- Sits between a pinion's hub and the shoulder of a reducer's output shaft, and sets the pinion level with its rack.
- Shaft: 39.98 across. Its shoulder is 49.9 across.
- Hub: 58 across, bore 40. With the pinion in its right place, hub and shoulder are 7 apart.
- One M12 screw at the shaft's end clamps hub and spacer against the shoulder with 39 kN.
- Torque: 61 N m rated, reversing at every stroke; 180 N m at peak, for which there is a key.
- Slides on by hand. Light oil, indoors.
- 40 needed a year.

All of the screw's 39 kN goes through this ring, so its faces matter more than its body. It is turned from C45 tube and blackened, 7 long to fill the gap.

The outside is 50, like the shoulder, because anything wider would bear on nothing. The bore is 40.1, so it slides over the shaft without play that counts. Edges broken by 0.5 keep it off any fillet or burr and leave a face from 41.1 to 49 across, 559 mm². That makes 39,000 / 559 = 70 MPa, which is low for this steel.

The clamped faces also carry torque. At a friction of 0.12 and a mean radius of 22.5 they hold 0.12 x 39,000 x 0.0225 = 105 N m. That is more than the rated 61, so in normal running the pinion doesn't rock on its key at each reversal. Only peaks reach the key.

The model, in build123d:

```python
"""Pinion spacer."""

from build123d import *

BEAM_H = 150
BEAM_Z = 80
BEAM_TOP = BEAM_Z + BEAM_H
PAD_T = 12
PAD_TOP = BEAM_TOP + PAD_T
BLOCK_H = 45
RACK = 29
RACK_Z = 208
PINION_W = 31
PINION_HUB_L = 40
MESH_Z = RACK_Z + RACK / 2
CAR_T = 25
REBATE = 5
DECK = PAD_TOP + BLOCK_H + CAR_T - REBATE
POCKET_DEEP = 8
MOUNT_T = 16
FLANGE_Z = MOUNT_T - POCKET_DEEP
PILOT_L = 30
SHAFT_D = 40
SPACER_D, SPACER_BORE, SPACER_L = 50, SHAFT_D + 0.1, DECK + FLANGE_Z - PILOT_L - MESH_Z - PINION_W / 2 - PINION_HUB_L
UP = (Align.CENTER, Align.CENTER, Align.MIN)


def rods(d, points, start, end, axis="z", mode=Mode.ADD):
    """Cylinders from start to end along an axis; points give the two other coordinates."""
    place = {"z": lambda a, b: Pos(a, b, start), "y": lambda a, b: Pos(a, start, b) * Rot(-90, 0, 0), "x": lambda a, b: Pos(start, a, b) * Rot(0, 90, 0)}[axis]
    with Locations(*[place(*p) for p in points]):
        Cylinder(d / 2, end - start, align=UP, mode=mode)


def holes(d, points, start, end, axis="z"):
    rods(d, points, start, end, axis, Mode.SUBTRACT)


O = [(0, 0)]
bore = SPACER_BORE
d = SPACER_D
length = SPACER_L
edge = 0.5

with BuildPart() as ring:
    Cylinder(d / 2, length, align=UP)
    holes(bore, O, 0, length)
    chamfer(ring.edges().filter_by(GeomType.CIRCLE), edge)

result = ring.part
```
